Behind the nose camera of a quadcopter we want a light wall that closes the bay and carries the lost-model buzzer on its aft side.

It stands between two plates 45 mm apart, on two standoffs 6 mm thick and 48 mm apart. Take the point midway between them on the lower plate as datum.

The buzzer measures 16 x 12 x 29 mm, weighs 6 g and sounds from its top, so keep that open. It should sit to the left, behind the standoff there. A 2.4 mm camera cable and a 1.6 mm aerial lead run fore and aft along the floor, within 5 mm of the middle. They are already in place when the wall goes in from above.

There is no load beyond the buzzer in flight and the odd knock. Dry weather, no heat. 50 a year.

With hardly any load and no heat, printed PETG is enough. The wall is 3 mm thick and 44.7 mm high, and is printed standing.

Its ends are sleeves of 10.6 mm with 6.3 mm bores, which drop over the standoffs. The plates above and below then trap it, so it needs no screws of its own. Wall and sleeves have 0.3 mm of play in height. At the full 45 mm, a print 0.1 mm too tall would hold the upper plate off the standoffs, and their screws would clamp plastic, which creeps. A notch bares each standoff on the outer side.

The cables are already on the floor, so their opening is open at the bottom. It is 12 mm wide, with 5 mm sides and a gabled top reaching 11 mm. The 45-degree slopes print without sagging.

The buzzer rests against a block behind the left end of the wall. The block is 14 mm wide, and its face lies 8.5 mm aft of the standoffs, clear of the sleeve. Two flat tunnels cross it at 8 and 18.5 mm height for 2 mm cable ties, which leave the buzzer's top free.

CAD program (FreeCAD, mm):

```python
"""Bulkhead."""

import math
import FreeCAD as App
import Part
from FreeCAD import Vector

PLATE = 4
ARM_T = 10
SHORT_POST = 31
LONG_POST = ARM_T + PLATE + SHORT_POST
POST_D = 6
BULKHEAD_X = 24
SLEEVE_BORE = POST_D + 0.3
TIE_W = 2
SEAM_W, SEAM_DEPTH = 0.6, 0.4
SLEEVE_WINDOW = [(0, 14), (7, 9), (7, 39), (0, 34)]
BULKHEAD_SLEEVE, BULKHEAD_FRONT, BULKHEAD_T = 10.6, -4, 3
BULKHEAD_PLAY = 0.3  # in height, so that the upper plate rests on the standoffs alone
BUZZER, BUZZER_X, BUZZER_FACE = (16, 12, 29), 18, 8.5
BUZZER_TIES, TUNNEL_Y = (8, 18.5), 6.7


def prism(points):
    """A polygon of (x, z), extruded along y to 6 on each side."""
    corners = [Vector(x, -6, z) for x, z in points]
    return Part.Face(Part.makePolygon(corners + corners[:1])).extrude(Vector(0, 12, 0))


def both_sides(half):
    """The outline whose half at +x is given."""
    return half + [(-x, z) for x, z in reversed(half) if x]


def sleeve_window(x):
    """The notch that bares a standoff on the outer side of its sleeve."""
    return prism([(x + math.copysign(a, x), z) for a, z in SLEEVE_WINDOW])


# the wall with a sleeve at each end
radius = BULKHEAD_SLEEVE / 2
back = BULKHEAD_FRONT + BULKHEAD_T
front_x = BULKHEAD_X - math.sqrt(radius**2 - BULKHEAD_FRONT**2)
back_x = BULKHEAD_X - math.sqrt(radius**2 - back**2)
front_left, front_right = Vector(-front_x, BULKHEAD_FRONT, 0), Vector(front_x, BULKHEAD_FRONT, 0)
back_left, back_right = Vector(-back_x, back, 0), Vector(back_x, back, 0)
outline = Part.Wire([
    Part.LineSegment(front_left, front_right).toShape(),
    Part.Arc(front_right, Vector(BULKHEAD_X + radius, 0, 0), back_right).toShape(),
    Part.LineSegment(back_right, back_left).toShape(),
    Part.Arc(back_left, Vector(-BULKHEAD_X - radius, 0, 0), front_left).toShape(),
])
wall = Part.Face(outline).extrude(Vector(0, 0, LONG_POST - BULKHEAD_PLAY))
for side in (1, -1):
    wall = wall.cut(sleeve_window(side * BULKHEAD_X))

# the buzzer's seat
seat = Part.makeBox(BUZZER[0] - 2, BUZZER_FACE + 2, BUZZER[2],
                    Vector(BUZZER_X - BUZZER[0] / 2, -2, 0))
wall = wall.fuse(seat).removeSplitter()
for z in BUZZER_TIES:
    wall = wall.cut(Part.makeBox(BUZZER[0] + 4, 1.2, TIE_W + 0.6,
                                 Vector(BUZZER_X - BUZZER[0] / 2 - 2, TUNNEL_Y - 1.2, z - (TIE_W + 0.6) / 2)))

for side in (1, -1):
    wall = wall.cut(Part.makeCylinder(SLEEVE_BORE / 2, LONG_POST + 2, Vector(side * BULKHEAD_X, 0, -1)))
wall = wall.cut(prism(both_sides([(6, 0), (6, 5), (0, 11)])))  # the way for the nose cables

# the seam down its middle
wall = wall.cut(Part.makeBox(SEAM_W, 2 * SEAM_DEPTH, LONG_POST,
                             Vector(-SEAM_W / 2, BULKHEAD_FRONT - SEAM_DEPTH, 0)))

result = wall
Part.show(result)
```
